Coins fall from a toy dragon's jaw into the chest below. This part closes the right half of the throat and shows as the dragon's chest.

Measures are (x,y) from the chest's bottom centre, x rearward, with depth from the middle plane.

- Two body pegs, 2.4 mm across and 2.6 long, stand out from a face 12 mm deep at (-13.8,72.2) and (-17.6,74.6).
- That face is the side of the body's neck, which stands in the throat behind the coins; its front runs from (-22.8,84) down to about (-18,62).
- A matching left part meets it on the middle plane.
- It stands over the chest's lid, an arch about (0,26.5) of 45 mm radius on a middle strap, to 11 mm deep, and of 43.4 beside it. A slot for the coins opens the lid from x = -27.6 to 3, to 16.8 mm deep.
- The open jaw rests on its upper front edge, about 89 mm high.
- A foreleg passes outside it, 21.4 mm deep at heights up to 77. Behind x = -13.6 its rim comes in to 19.6 deep, but only up to about 73 high; above that the leg is hollow and open toward the plate.
- Coins up to 25.75 mm and 9 g must pass without jamming.
- 50,000 a year.

Coins need a smooth, wide funnel, so this is a thin ABS shell of 1.6 mm, moulded in a two-plate tool. The outside is 20.9 mm deep at the top and about 18 where it meets the lid. With its left partner that leaves about 39 mm inside, narrowing to 33, against the largest coin's 25.75. Fore and aft the body's neck leaves about 15 mm, narrowing to 8; a coin drops through on edge with its face to the front, and needs only its thickness there.

The front slants back by 1 in 14 away from the middle plane, which gives it the draft to leave the mould sideways. Its lower edge follows the lid's arch, about 0.5 mm clear of the strap at the front of the slot and 1.9 above the lid at the slot's side, and the upper edge is the jaw's stop. Behind x = -13.6 the side is up to 20.2 deep, and stands in the foreleg's hollow. Beside the leg's rim it is still about 19.6 deep, so the two just touch at the plate's rear corner: 0.2 mm must come off its outside there.

Two posts inside the shell carry sockets with flats that crush on the body's pegs, so the plate pushes on without glue. Raised scales on the front and a badge on the side are decoration. The inside stays smooth behind them for the coins, so the wall is 2.6 mm thick at the badge and about 3 at the scales' points. Cooling time grows with the square of the wall, so there it is about three times that of 1.6 mm: they set the moulding cycle, and the first shots must be looked at for sinks.

The part in build123d (millimetres):

```python
"""Right neck plate."""

import functools
import math
from build123d import *

WALL = 1.6
DRAFT = 0.7
SHALLOW = 3  # faces to this depth need no draft
GRIP = 0.08  # of a peg between the flats of its socket
LEAD = 0.3  # lead-in chamfer
SMALL_PEG = 2.4
ARCH_CENTRE, ARCH_R = (0, 26.5), 45
KEEL_Z = 12
THROAT_PEGS = [(-13.8, 72.2), (-17.6, 74.6)]
THROAT = [(60, -26, 17), (79, -36.9, 20.9), (91, -43.8, 20.9)]  # height, front on the middle plane, half width
THROAT_EDGE = [(-50, 89.4), (-30, 88.2), (-27, 88.8), (-17, 80), (-11, 73), (-11, 55), (-50, 55)]
THROAT_BADGE = [(-35, 83), (-31.5, 87.9), (-27.3, 88.3), (-17.7, 79.8), (-26, 77.2), (-31, 81.2), (-31.6, 79.6)]


def polar(origin, r, angle):
    return origin[0] + r * math.cos(math.radians(angle)), origin[1] + r * math.sin(math.radians(angle))


ADD, CUT, KEEP = Mode.ADD, Mode.SUBTRACT, Mode.INTERSECT


def outline(points, inset=0):
    """A polygon of (x, y) or (x, y, corner radius), moved inward by inset."""
    corners = [Vector(*p[:2]) for p in points]
    if sum(a.cross(b).Z for a, b in zip(corners, corners[1:] + corners[:1])) < 0:
        return outline(points[::-1], inset)
    runs = []
    for k, corner in enumerate(corners):
        u, v = (corner - corners[k - 1]).normalized(), (corners[(k + 1) % len(corners)] - corner).normalized()
        turn = math.atan2(u.cross(v).Z, u.dot(v))
        corner += Vector(0, 0, 1).cross(u + v) * (inset / (1 + u.dot(v)))
        r = max(points[k][2] - math.copysign(1, turn) * inset, 0.5 if inset else 0) if len(points[k]) > 2 else 0
        reach = r * math.tan(abs(turn) / 2)
        runs.append([corner - u * reach, corner + (v - u).normalized() * (r / math.cos(turn / 2) - r), corner + v * reach] if r else [corner])
    edges = []
    for run, after in zip(runs, runs[1:] + runs[:1]):
        edges += [Edge.make_three_point_arc(*run)] if len(run) > 1 else []
        edges += [Edge.make_line(run[-1], after[0])] if (run[-1] - after[0]).length > 1e-6 else []
    return Face(Wire(edges))


def disc(at, r):
    return Face(Wire.make_circle(r, Plane((*at, 0))))


def regular(sides, af, at=(0, 0)):
    return outline([polar(at, af / 2 / math.cos(math.pi / sides), 360 * k / sides) for k in range(sides)])


def drafted(sketch, z0, z1, draft=None):
    """The sketch extruded from z0 to z1, narrowing toward z1."""
    depth, solids = abs(z1 - z0), []
    draft = DRAFT * (depth > SHALLOW) if draft is None else draft
    for face in sketch.faces():
        face = face if face.normal_at().Z > 0 else -face
        solid = Solid.extrude(face, (0, 0, depth))
        if draft:
            solid = solid.draft([f for f in solid.faces() if abs(f.normal_at().Z) < 0.5], Plane.XY, draft)
        solids.append((solid if z1 > z0 else solid.mirror(Plane.XY)).translate((0, 0, z0)))
    return solids


def pad(sketch, z0, z1, mode=ADD, draft=None, on=Plane.XY):
    add([on.location * solid for solid in drafted(sketch, z0, z1, draft)], mode=mode)


def revolved(profile, at=(0, 0)):
    """A solid of revolution about z through (radius, z) points, closed to the axis."""
    points = [(0, profile[0][1]), *profile, (0, profile[-1][1])]
    return Solid.revolve(Face(Wire.make_polygon([(r, 0, z) for r, z in points])), 360, Axis.Z).translate((*at, 0))


def taper(z0, z1, draft=DRAFT):
    return abs(z1 - z0) * math.tan(math.radians(draft)) * (abs(z1 - z0) > SHALLOW)


def post(at, d, tip, root, draft=DRAFT):
    """A round post that is d across at its tip and thickens toward its root."""
    return revolved([(d / 2, tip), (d / 2 + taper(tip, root, draft), root)], at)


def socket(at, d, mouth, floor):
    """A hole for a round peg of d, with a lead-in and eight flats that the peg crushes."""
    way, deep = math.copysign(1, floor - mouth), abs(floor - mouth) > SHALLOW + 0.5
    flats = drafted(regular(8, d - GRIP, at), mouth - way * 0.1, mouth + way * SHALLOW if deep else floor, 0)[0]
    core = [post(at, d - 0.2 - 2 * taper(mouth, floor), floor, mouth + way)] * deep
    return flats.fuse(revolved([(d / 2 + LEAD, mouth - way * 0.1), (d / 2 - 0.1, mouth + way * LEAD)], at), *core)


def rim_at(z):
    split(bisect_by=Plane.XY.offset(z))


def throat_section(y, front, half, inset):
    """The throat's prow, corner facet and side at one height."""
    corner = front + inset * 1.15 + (half - 1.6) / 14
    return [(front + inset * 1.15, y, -1), (corner, y, half - 2.6 - inset * 0.4),
            (corner + 2.4 - inset * 0.5, y, half - inset), (-5 + inset, y, half - inset), (-5 + inset, y, -1)]


@functools.cache
def make_left_neck_plate():
    shell = lambda inset: Solid.make_loft([Wire.make_polygon([(x, y + inset * (y - 75) / 30, z - inset * (z < 0))
                                                              for x, y, z in throat_section(*row, inset)]) for row in THROAT], ruled=True)
    rake = (THROAT[2][1] - THROAT[0][1]) / (THROAT[2][0] - THROAT[0][0])
    prow = lambda y, z, out=0: (THROAT[0][1] + (y - THROAT[0][0]) * rake + (z + 1) / 14 + 0.2 - out, y, z)
    with BuildPart() as plate:
        add(shell(0))
        for top, point, (y, z) in ((89, 76.5, (86.5, 12.6)), (80, 65, (75, 12))):
            ConvexPolyhedron([prow(top, -1), prow(point, -1), prow(point + 0.6, -1, 2), prow(y, z)])
        pad(outline(THROAT_BADGE), THROAT[2][2] - 1.3, THROAT[2][2] + 1, draft=12)
        add(shell(WALL).cut(*[post(at, SMALL_PEG + 2 * WALL, KEEL_Z + 0.05, 22) for at in THROAT_PEGS]), mode=CUT)
        pad(outline(THROAT_EDGE) - disc(ARCH_CENTRE, ARCH_R + 0.1), -2, 25, KEEP)
        add([socket(at, SMALL_PEG, KEEL_Z + 0.05, 17.5) for at in THROAT_PEGS], mode=CUT)
        rim_at(0)
    return plate.part


piece = make_left_neck_plate()
about = Plane.XY

with BuildPart() as twin:
    add(mirror(piece, about, mode=Mode.PRIVATE))

result = twin.part
```
